A small plastic cap, 16 mm long and 24 mm wide, covers the point where a servo motor's encoder lead enters, and its joint with the flat pad below must keep out splash water. From the cap's middle, forward positive, its only two screws stand at +4.2 mm, 8.4 mm either side; round them, feet 5.4 mm long and 5.2 mm wide start 2.1 mm behind and inside the screws' centres, reach to 0.5 mm from the cap's front and sides, and hold a gap of 1 mm. The pad's window for a plug 10 x 3.7 mm in section runs from -5.8 to -0.6 mm and is 11 mm wide, and a rubber seal round the lead, 9.7 mm wide, stands on the joint from +4 to +6.5 mm. One is fitted to each of 20,000 motors a year.

The cap's rear edge lies 12 mm behind its screws, so a stiff gasket would lift it there. I use soft closed-cell foam, 1.5 mm thick, squeezed by a third to the 1 mm gap. The force should be only about 15 N, still to be tested. A steel-rule die cuts it from sheet.

- The outline follows the cap, 16 x 24 mm, but both front corners are cut away round the feet. The screws stay outside the seal.
- Between these cut-outs a tongue 12.3 mm wide runs to the front edge and carries the lead's seal.
- The opening is 11 mm wide and 4.3 mm long, enough for the plug. It stops 3.1 mm from the rear edge to keep a sealing web there, so the foam covers the last 0.9 mm of the window.

CAD program (CadQuery, mm):

```python
"""Encoder cap gasket."""

import cadquery as cq

FLANGE_T = 6.5
HOUSING_L = 67.5
SHIELD_AT, SHIELD_T = FLANGE_T + HOUSING_L, 5
FOAM_T = 1.5
GASKET_WEB, GASKET_CORNER = 3.1, 1
COVER_AT = SHIELD_AT + SHIELD_T
COVER_WINDOW_Z, COVER_WINDOW = 14.5, (11, 5.2)  # the plug is fed through it before the cover goes on
OUTLET_AT = 90.3
OUTLET_L = 16
OUTLET_W = 24
OUTLET_SCREW = (4.2, 8.4)
OUTLET_FOOT_W = 4.2

x, y, slot = OUTLET_L / 2, OUTLET_W / 2, OUTLET_FOOT_W / 2 + 0.15
side = [
    (x, OUTLET_SCREW[1] - slot),
    (OUTLET_SCREW[0] - slot, OUTLET_SCREW[1] - slot),
    (OUTLET_SCREW[0] - slot, y),
    (-x, y),
]

# The opening over the cover's window
back = GASKET_WEB - x
front = OUTLET_AT - COVER_AT - COVER_WINDOW_Z + COVER_WINDOW[1] / 2
opening = (
    cq.Workplane("XY")
    .center((back + front) / 2, 0)
    .rect(front - back, COVER_WINDOW[0])
    .extrude(FOAM_T)
    .edges("|Z")
    .fillet(1.5)
)

gasket = (
    cq.Workplane("XY")
    .polyline(side + [(a, -b) for a, b in side[::-1]])
    .close()
    .extrude(FOAM_T)
    .edges("|Z and (not (<X or >X or <Y or >Y))")
    .fillet(1.5)
    .edges("|Z and (<X or >X or <Y or >Y)")
    .fillet(GASKET_CORNER)
    .cut(opening)
)

result = gasket
```
